A 13.9 kg drone lands at 1.5 m/s on four feet, and this sprung leg, one of a crossed pair, carries two of them and must take 3.9 J at each without a lasting bend. Taking the middle of the cargo pod's underside as datum, two forks with a 14 mm gap hold it at (59, 78) and (-59, -78) by a level 4 mm bolt 12 mm down, and the centres of its 26 mm rubber feet, which push onto a 14 mm end, belong at (180, 220) and (-180, -220), 67 mm down. The other leg crosses below with its top 20 mm down, the forks hang 35 mm down and must not touch the ground, and 100 a year are needed for outdoor use.

The leg is a spring, so it needs a high yield for its stiffness. Tube of 7075-T6, 14 x 1.5 mm, fits forks and feet directly. From bolt to foot is 186 mm; 450 N there makes 83,700 N mm / 167 mm³ = 502 MPa, just at yield, after about 31 mm of travel. That stores 7 J. The 3.9 J asked for need about 340 N and 23 mm, and the forks start 45 mm above the ground.

Each end bends down by about 27° at a radius of 200 mm, wide enough to roll the tube in its hard state, so it needs no heat treatment afterwards. The bends start outside the forks, which grip straight tube.

The 4.2 mm bolt holes run level through the middle of the section, where bending hardly strains it. At rest the straight middle passes 1 mm above the other leg. When all four feet land together, both legs sag alike and stay apart. If this leg lands first, 340 N at each foot would sag its middle by 63,240 N mm x (196 mm)² / (8 x 83.7 million N mm²) = 3.6 mm, so it comes to lean on the other leg. The 3.9 J then need about 380 N, or 420 MPa, still below yield, but the tubes can mark each other's anodising: look at the crossing after a hard landing. That holds only if the other two feet soon take their share. If they stay off the ground, this leg must take the whole 13.9 kg x (1.5 m/s)² / 2 = 15.6 J, or 7.8 J at each foot. That is more than the 7 J it stores at yield even without leaning, so it would keep a bend: land on level ground, and change a leg that has bent. Black anodising protects the tube.

The model, in build123d:

```python
"""Leg bow."""

import math
from build123d import *

THICK_PLATE = 3  # laminate sheet on the cargo pod's roof
FLOOR_Z = -80
POST_AT = (59, 78)  # the forks' places, either side of the middle
CARGO_H = 140
CARGO_TOP = FLOOR_Z - THICK_PLATE
CARGO_BOTTOM = CARGO_TOP - CARGO_H
LEG_D, TUBE_WALL = 14, 1.5
BOW_KNEE, BOW_R = 175, 200  # from the middle to each bend, and its radius, at which the hard tube can be rolled
FOOT_AT, FOOT_Z = (180, 220), CARGO_BOTTOM - 67
BOW_DROPS, BOLT_HOLE_D = (12, 27), 4.2  # each bow's axis below the pod; the bolts cross where bending does not strain it


def sin(degrees):
    return math.sin(math.radians(degrees))


def cos(degrees):
    return math.cos(math.radians(degrees))


POST_R, BOW_ANGLE = math.hypot(*POST_AT), math.degrees(math.atan2(POST_AT[1], POST_AT[0]))


def bow_corners(n):
    """Foot, bend, bend and foot of the upper (0) or the lower (1) bow, whose middle is the origin."""
    hand = 1 - 2 * n
    knee = Vector(BOW_KNEE * cos(BOW_ANGLE), hand * BOW_KNEE * sin(BOW_ANGLE))
    foot, drop = Vector(FOOT_AT[0], hand * FOOT_AT[1]), Vector(0, 0, FOOT_Z - CARGO_BOTTOM + BOW_DROPS[n])
    return [drop - foot, -knee, knee, drop + foot]


def bow_bolts(n):
    """The places of its two bolts, z across it."""
    return [Rot(0, 0, (1 - 2 * n) * BOW_ANGLE + turn) * Pos(POST_R, 0) * Rot(90, 0, 0) for turn in (0, 180)]


n = 0

with BuildPart() as bow:
    with BuildLine() as path:
        FilletPolyline(*bow_corners(n), radius=BOW_R)
    line = path.wire()
    with BuildSketch(Plane(line @ 0, z_dir=line % 0)):
        Circle(LEG_D / 2)
        Circle(LEG_D / 2 - TUBE_WALL, mode=Mode.SUBTRACT)
    sweep(path=line)
    with Locations(*bow_bolts(n)):
        Cylinder(BOLT_HOLE_D / 2, 2 * LEG_D, mode=Mode.SUBTRACT)

result = bow.part
```
